- Purpose: turn the input of the flat reducer that rotates a robot's tool flange.
- Datum: z = 0 is the end of the reducer's input hub; z rises away from it.
- Hub: 32 mm outside, 16 mm bore, six M3 threads on 24 mm, 7.5 mm deep.
- Pinion: module 1, 30 teeth, 50 mm away, teeth from z = −3.5 to 6.5.
- Room: a 74 mm bore, the reducer's back at z = −4 and a roof at z = 11. Screw heads must fit too.
- Peak torque 1.5 N m, up to 3,150 rpm, in grease.
- The gear pair may add 0.6 minutes of arc of play at the flange, after 30:1.
- Quantity: 600 a year; keep it cheap.

Seventy teeth of module 1 answer the 50 mm centres, and their 72 mm tip leaves 1 mm to the bore. The tooth force is only 1.5 / 0.035 = 43 N, so height decides the width. I make the gear 8 mm thick, from z = −2.5 to 5.5. The pinion covers it by 1 mm at each end, and M3 heads end 2.5 mm below the roof.

The lower 2.5 mm is bored to 32 mm and fits over the hub, so no separate flange is needed. Six screws clamp the rest of the disc, and its bore matches the hub's 16 mm.

It is turned and hobbed from 42CrMo4 and its teeth induction hardened, for wear rather than strength. The play allowed is about 0.18 mm at the teeth. I set 0.16 for the pair, half on each gear, which spares grinding the flanks. Only the 32 mm pilot is ground, because any error there shows up as backlash that comes and goes.

CAD program (CadQuery, mm):

```python
"""J6 gear."""

import math
import cadquery as cq

CLEAR = {3: 3.4, 4: 4.5, 5: 5.5, 6: 6.6, 8: 9, 10: 11, 16: 18}
J6_GEARBOX = dict(sleeve=32, bore=16, in_pcd=24, in_m=3)

J6_MODULE = 1
J6_GEAR_TEETH = 70


def involute_gear(module, teeth, backlash, z0, z1):
    """A 20 degree spur gear from z0 to z1, with a tooth on +X."""
    pitch = module * teeth / 2
    base, tip, root = pitch * math.cos(math.radians(20)), pitch + module, pitch - 1.25 * module
    roll = lambda r: math.sqrt(max(r * r / base ** 2 - 1, 0)) - math.acos(min(base / r, 1))
    half = lambda r: (math.pi * module / 2 - backlash) / (2 * pitch) + roll(pitch) - roll(r)
    polar = lambda r, a: (r * math.cos(a), r * math.sin(a))
    radii, step = [root + (tip - root) * k / 5 for k in range(6)], 2 * math.pi / teeth
    profile = cq.Workplane("XY", origin=(0, 0, z0)).moveTo(*polar(root, -half(root)))
    for k in range(teeth):
        rising, falling = ([polar(r, k * step + way * half(r)) for r in radii] for way in (-1, 1))
        profile = (
            profile
            .spline(rising[1:], includeCurrent=True)
            .threePointArc(polar(tip, k * step), falling[-1])
            .spline(falling[-2::-1], includeCurrent=True)
            .threePointArc(polar(root, (k + 0.5) * step), polar(root, (k + 1) * step - half(root)))
        )
    return profile.close().extrude(z1 - z0)


J6_BACKLASH = 0.16
J6_GEAR_Z0, J6_GEAR_Z1 = -2.5, 5.5

# Each gear of a pair has half of their backlash.
gear = involute_gear(J6_MODULE, J6_GEAR_TEETH, J6_BACKLASH / 2, J6_GEAR_Z0, J6_GEAR_Z1)

# Recess for the gearbox sleeve, with a lead-in chamfer
gear = (
    gear.copyWorkplane(cq.Workplane("XY"))
    .circle(J6_GEARBOX["sleeve"] / 2)
    .cutBlind(J6_GEAR_Z0)
    .faces("<Z")
    .edges("%CIRCLE")
    .edges(cq.selectors.RadiusNthSelector(0))
    .chamfer(0.5)
)

# Bore and input screw holes
gear = (
    gear.copyWorkplane(cq.Workplane("XY"))
    .circle(J6_GEARBOX["bore"] / 2)
    .polarArray(J6_GEARBOX["in_pcd"] / 2, 0, 360, 6)
    .circle(CLEAR[J6_GEARBOX["in_m"]] / 2)
    .cutBlind(J6_GEAR_Z1)
)

result = gear
```
